- Each of the two poles of a 40 A, 230 V breaker needs a facing on its fixed copper contact, where the moving arm lands and the arc starts. That makes 600,000 a year.
- Seat: a flat copper face. From the arm's landing line, 2.5 mm is flat on one side and 2.8 mm on the other. Along that line there is 3.6 mm to the nearer edge.
- Arm: silvered copper, 1.6 mm thick, with a nose of 2.5 mm radius. It lands with 3.5 N, rising to 6 or 7 N.
- With the breaker open, the arm stands 5.9 mm from the bare copper on the line pole and 5.1 mm on the neutral. At least 3 mm of air must remain.
- It must not weld to the arm on closing or at a 6 kA fault, and must last 10,000 switchings.

Bare copper would oxidise and could weld to the silvered arm. Silver with tin oxide conducts well and resists welding, and it is made as a powder, so the tip is pressed and sintered to shape.

- **Size:** 4 x 4 mm stays on the 5.3 mm flat. The 1.6 mm arm has 1.2 mm to spare on each side for play across the breaker.
- **Thickness:** 1 mm, of which the 0.8 mm before the silver back (see Joint) is a reserve for arc wear. It leaves open gaps of 4.9 mm on line and 4.1 mm on neutral, both above the 3 mm asked.
- **Joint:** the whole back is brazed. 40 A over about 16 mm² is 2.5 A/mm². But braze wets tin oxide poorly, and a tip of one material right through might come off. So the back is a layer of fine silver, 0.2 mm of the 1 mm, pressed and sintered together with the rest. It is the paler face, by which the tips are sorted before brazing: one laid the wrong way round would hold poorly and could weld to the arm.
- **Shape:** a plain flat block presses in one stroke, with the two powders filled one over the other. The 0.5 mm corner radii keep the pressed corners from crumbling.

Both poles take the same tip. Welding and wear at 6 kA remain to be tested.

The part in CadQuery (millimetres):

```python
"""Contact tip."""

import cadquery as cq

TIP = (1, 4, 4)  # the first 0.2 mm from Z = 0 is the fine silver back, the rest silver with tin oxide

thickness = TIP[0]

result = (
    cq.Workplane("XY")
    .rect(TIP[1], TIP[2])
    .extrude(thickness)
    .edges("|Z")
    .fillet(0.5)
)
```
